- This shaft takes torque from a coupling and turns the belt pulley of a linear axis.
- Positions run along the axis from the pulley's middle, plus toward the coupling (mm).
- Pulley: aluminium, bore 30 H7 with an 8 mm keyway, from -27.2 to 27.2. It goes on hot and must sit 0.05 tight.
- Two ball bearings, bore 25, width 15, inner faces at -38 and 38. Both inner rings must be held endways on the shaft.
- Coupling hub: bore 20 with a 6 mm keyway, from 78 to 108.
- Room: a closed cover at -70, the gearbox's shaft at 122.
- Loads: 43 N m, and a belt pull of up to 4,900 N across the pulley, at 300 rpm.
- Dry and enclosed. 300 a year.

Torque and a steady belt pull on a turning shaft mean alternating bending, so I take 42CrMo4. It is turned, its keyways are milled and its seats ground.

- All the pull at mid-pulley gives 2,450 N x 45.5 mm = 111 N m. On the 26 mm left under the keyway that is 65 MPa.
- The coupling end is weakest in torsion: 43 N m on the 16.5 mm under its keyway gives 49 MPa.
- The pulley seat is 30.05 mm and ends at a 36 mm collar, so the hot pulley has a definite stop.
- Each bearing sits between a shoulder at 38 mm and a circlip groove at 53 mm. No spacer adds its tolerance.
- Between bearing and coupling the shaft drops to 23.5 mm, so the bearing slides freely to its seat. The step to 19.97 mm at 78 stops the hub.

CAD program (FreeCAD, mm):

```python
"""Drive shaft."""

import FreeCAD as App
import Part
from FreeCAD import Vector

LEAD = 0.5  # lead-in chamfer on bores, pilots and shaft ends
SLIP = 0.03  # play of a pilot or a hub, taken off the shaft
BEARINGS = {"6205": (25, 52, 15, 33.6), "6204": (20, 47, 14, 28.6)}  # bore, outside, width, inner ring
SHAFT_GROOVE = (23.9, 1.3)
KEYS = {8: (7, 40, 4.0, 3.3), 6: (6, 25, 3.5, 2.8)}  # DIN 6885 A by width: height, length, depth in the shaft, in the hub
PULLEY_WIDTH = 52
PULLEY_BORE, SHRINK = 30, 0.05  # the drive pulley is shrunk onto its keyed seat, H7/u6
PULLEY_END = PULLEY_WIDTH / 2 + 1.2
DRIVE_BEARING_X = 38
DRIVE_BEARING_END = DRIVE_BEARING_X + BEARINGS["6205"][2]
JOURNAL, STUB, COLLAR_D, COLLAR_END, HUB_X = 25, 20, 36, 33, 78
DRIVE_SHAFT = [(JOURNAL, -57, -DRIVE_BEARING_X), (PULLEY_BORE + SHRINK, -DRIVE_BEARING_X, PULLEY_END), (COLLAR_D, PULLEY_END, COLLAR_END),
               (32, COLLAR_END, DRIVE_BEARING_X), (JOURNAL, DRIVE_BEARING_X, 57), (23.5, 57, HUB_X), (STUB - SLIP, HUB_X, 107)]
DRIVE_SHAFT_GROOVES = [-DRIVE_BEARING_END - SHAFT_GROOVE[1], DRIVE_BEARING_END]
DRIVE_SHAFT_KEYS = [(8, PULLEY_BORE, 0), (6, STUB, 92.5)]  # width, seat, middle


def contour(steps, lead=LEAD):
    """Points (r, z) along stepped diameters (d, from, to), with a chamfer on each edge that stands out."""
    points = []
    for k, (d, start, end) in enumerate(steps):
        drops = [(d - steps[n][0]) / 2 if 0 <= n < len(steps) else 2 * lead for n in (k - 1, k + 1)]
        a, b = (lead if drop >= 2 * lead else 0.3 if drop > 0.6 else 0 for drop in drops)
        if a:
            points.append((d / 2 - a, start))
        points += [(d / 2, start + a), (d / 2, end - b)]
        if b:
            points.append((d / 2 - b, end))
    return points


def section(outside):
    """Half the section of a turned piece; what is not bored reaches the axis."""
    points = outside + [(0, outside[-1][1]), (0, outside[0][1])]
    points.append(points[0])
    return Part.Face(Part.makePolygon([Vector(r, 0, z) for r, z in points]))


def groove(start, width, inner, outer):
    base = Vector(0, 0, start)
    return Part.makeCylinder(outer / 2, width, base).cut(Part.makeCylinder(inner / 2, width, base))


def shaft_groove(start):
    return groove(start, SHAFT_GROOVE[1], SHAFT_GROOVE[0], JOURNAL + 1)


def keyway(width, seat, middle):
    _, length, depth, _ = KEYS[width]
    x, r = seat / 2 - depth, width / 2
    low, high = middle - length / 2, middle + length / 2
    a, b = Vector(x, r, low + r), Vector(x, r, high - r)
    c, d = Vector(x, -r, high - r), Vector(x, -r, low + r)
    slot = Part.Wire([
        Part.LineSegment(a, b).toShape(),
        Part.Arc(b, Vector(x, 0, high), c).toShape(),
        Part.LineSegment(c, d).toShape(),
        Part.Arc(d, Vector(x, 0, low), a).toShape(),
    ])
    return Part.Face(slot).extrude(Vector(depth + 1, 0, 0))


shaft = section(contour(DRIVE_SHAFT)).revolve(Vector(0, 0, 0), Vector(0, 0, 1), 360)
for z in DRIVE_SHAFT_GROOVES:
    shaft = shaft.cut(shaft_groove(z))
for key in DRIVE_SHAFT_KEYS:
    shaft = shaft.cut(keyway(*key))

result = shaft
Part.show(result)
```
